- Closes the left end of a bench instrument's cover, whose top, slope and front are one bent sheet. Both lift off together.
- Datum: x from this wall's outer face, y from the cabinet's front, z from the bench.
- Bent sheet: inner faces at y 1.5 and z 327.5, joined by a 30° slope whose outer crease is at z 270; inside radii 1.5. Its rear lip hangs down to z 311. Below z 141.7 its front is cut away for a door, which begins at x 2.5 and has its underside at z 46.
- Door jamb: against the inside, y 26 to 44, z 51 to 140.5.
- Frame rail: upright face at x 19.5, M4 threads at y 130 and 470, z 35. It stands on a plate at z 25.
- Rear panel: left edge x 21, back y 568.5.
- Load: half of a 5.5 kg station on top, 27 N.
- Yearly need: 80.

The wall is at x 0 but the rail that holds it is at x 19.5, so the foot has to step inward. At z 46, level with the door's underside, the sheet turns in by 18 and then drops to z 25 as a skirt. The skirt lies flat on the rail, with two 4.5 holes for its screws.

The step bends little. If only 100 mm of its length carried the station's share, the stress would be 27 × 18 / (100 × 1.5² / 6) = 13 MPa. So 1.5 mm DC01 is ample, laser-cut and folded.

The upper edge follows the inside of the bent sheet and is left square, for a TIG seam that is dressed flush before powder coating. Beside the door the wall runs forward to y 0, because the front sheet is missing there.

At the back, a flange closes the corner up to 0.5 from the rear panel's edge. It stops 0.5 below the top sheet's lip.

CAD program (CadQuery, mm):

```python
"""Cover side."""

import math
import cadquery as cq

CLEAR = {2: 2.4, 2.5: 2.9, 3: 3.4, 4: 4.5, 5: 5.5, 6: 6.6, 8: 9}  # clearance holes
DEPTH = 570
SKIN = 1.5
SEAM, RELIEF, LIP = 0.5, 1.5, 18  # gap between covers, bend relief, screw flange
FOOT_H = 19
BASE_T = 6
BASE_X = (20, 586)
FLOOR = FOOT_H + BASE_T
PLINTH_X, PLINTH_Y, PLINTH_Z = 18, 26, 46
CREASE_Z = 270
TOP_Z = 329
SLOPE = 30
SLOPE_Y = (TOP_Z - CREASE_Z) / math.tan(math.radians(SLOPE))
DOOR_TOP = 140.5
DOOR_GAP = 1.2
REAR_X, REAR_Y = BASE_X[0] + 1, DEPTH - 2 * SKIN  # left edge and inside of the rear panel

SKIRT_SCREWS = [(y, 35) for y in (130, 470)]
BEND_Z = PLINTH_Z + 2 * SKIN


def block(x, y, z):
    """A box between the limits x, y and z."""
    return (
        cq.Workplane("XY", origin=(x[0], y[0], z[0]))
        .box(x[1] - x[0], y[1] - y[0], z[1] - z[0], centered=False)
    )


# The outline inside the cover's top sheet
inset = SKIN * math.tan(math.radians(SLOPE / 2)), SKIN * math.tan(math.radians(45 - SLOPE / 2))
plate = (
    cq.Workplane("YZ")
    .polyline([
        (SKIN, BEND_Z),
        (REAR_Y, BEND_Z),
        (REAR_Y, TOP_Z - SKIN),
        (SLOPE_Y + inset[0], TOP_Z - SKIN),
        (SKIN, CREASE_Z - inset[1]),
    ])
    .close()
    .extrude(SKIN)
    .edges("|X")
    .filter(lambda e: e.Center().y < DEPTH / 2 and e.Center().z > DOOR_TOP)
    .fillet(SKIN)
)

# Skirt, bent in over the plinth and down to the floor
skirt = (
    cq.Workplane("XZ", origin=(0, PLINTH_Y, 0))
    .moveTo(0, DOOR_TOP)
    .lineTo(0, BEND_Z)
    .tangentArcPoint((2 * SKIN, PLINTH_Z), relative=False)
    .lineTo(PLINTH_X - SKIN, PLINTH_Z)
    .tangentArcPoint((PLINTH_X, PLINTH_Z - SKIN), relative=False)
    .lineTo(PLINTH_X, FLOOR)
    .lineTo(PLINTH_X + SKIN, FLOOR)
    .lineTo(PLINTH_X + SKIN, PLINTH_Z - SKIN)
    .tangentArcPoint((PLINTH_X - SKIN, PLINTH_Z + SKIN), relative=False)
    .lineTo(2 * SKIN, PLINTH_Z + SKIN)
    .tangentArcPoint((SKIN, BEND_Z), relative=False)
    .lineTo(SKIN, DOOR_TOP)
    .close()
    .extrude(-(REAR_Y - RELIEF - PLINTH_Y))
)

# Rear flange
flange = (
    cq.Workplane("XY", origin=(0, 0, BEND_Z))
    .moveTo(REAR_X - SEAM, DEPTH)
    .lineTo(2 * SKIN, DEPTH)
    .tangentArcPoint((0, DEPTH - 2 * SKIN), relative=False)
    .lineTo(0, DEPTH - LIP)
    .lineTo(SKIN, DEPTH - LIP)
    .lineTo(SKIN, DEPTH - 2 * SKIN)
    .tangentArcPoint((2 * SKIN, DEPTH - SKIN), relative=False)
    .lineTo(REAR_X - SEAM, DEPTH - SKIN)
    .close()
    .extrude(TOP_Z - LIP - SEAM - BEND_Z)
)

screws = (
    cq.Workplane("YZ", origin=(PLINTH_X, 0, 0))
    .pushPoints(SKIRT_SCREWS)
    .circle(CLEAR[4] / 2)
    .extrude(12)
)

# TIG welded into the top sheet and dressed flush; the seam's edge is left square
side = (
    plate
    .union(block((0, SKIN), (0, PLINTH_Y), (PLINTH_Z, DOOR_TOP + DOOR_GAP)))  # beside the door
    .union(skirt)
    .cut(block((0, SKIN), (PLINTH_Y - RELIEF, PLINTH_Y), (0, PLINTH_Z + 2.5 * SKIN)))
    .union(flange)
    .cut(screws)
)

result = side
```
